A portable 3 kg instrument with a plastic base needs a 1/4-20 UNC socket underneath, so that it can stand on a camera tripod outdoors. The base has a round hole 9.5 mm across that runs from its underside up to a flat inner seat 6 mm higher, on a boss 14.4 mm across; a battery slides past 9 mm above the underside. A user tightens the tripod's screw by hand to about 1 N m, which pulls downward with about 800 N, and does so many times in the product's life. 8,000 are needed a year.

The pull is downward, so the part goes in from inside and hangs on a flange. The tripod's screw then draws it tighter onto its seat. The flange is 12.5 mm across and 1.5 mm thick. Over the 9.5 mm hole it bears on 52 mm², so 800 N gives 15 MPa on the plastic.

I turn it from free-cutting brass, which takes a clean thread and doesn't rust. The body is 9.54 mm across, a light press in the hole, with a 0.4 mm chamfer to start it. At 7.2 mm long it ends 0.3 mm inside the underside, stays 1.5 mm below the battery and gives five and a half turns of thread.

Flush would be too long. At a modulus of 2,400 MPa the pull squeezes the 6 mm of plastic under the flange by 15 / 2,400 × 6 = 0.04 mm. A hard tripod plate would then bear on the brass of a flush insert and take the load off the flange, and only the light press would keep the instrument from turning. The 0.3 mm covers that squeeze and leaves 0.26 mm for creep and tolerances.

There is no knurl. With the end set back, the flange carries the whole pull, and at a friction of 0.2 it resists 800 × 0.2 × 5.5 mm = 0.9 N m, more than the part of the 1 N m that goes into the thread.

The part in OpenSCAD (millimetres):

```openscad
// Tripod insert. Goes in from inside, so that the tripod's screw draws its flange onto the base.

$fn = 96;

TRIPOD_D = 9.5;
TRIPOD_L = 7.5;  // from the underside of the base to the top of the flange
TRIPOD_SETBACK = 0.3;  // keeps a hard tripod plate off the brass
TRIPOD_THREAD = 6.35;
TRIPOD_FLANGE = [12.5, 1.5];
CHAMFER = 0.4;

eps = 0.01;

module insert() {
    r = (TRIPOD_D + 0.04) / 2;
    translate([0, 0, TRIPOD_SETBACK])
        rotate_extrude()
            polygon([
                [0, 0],
                [r - CHAMFER, 0],
                [r, CHAMFER],
                [r, TRIPOD_L - TRIPOD_SETBACK],
                [0, TRIPOD_L - TRIPOD_SETBACK]
            ]);
}

module flange() {
    translate([0, 0, TRIPOD_L - TRIPOD_FLANGE[1]])
        cylinder(d = TRIPOD_FLANGE[0], h = TRIPOD_FLANGE[1]);
}

module thread() {
    cylinder(d = TRIPOD_THREAD, h = TRIPOD_L + eps);
}

difference() {
    union() {
        insert();
        flange();
    }
    thread();
}
```
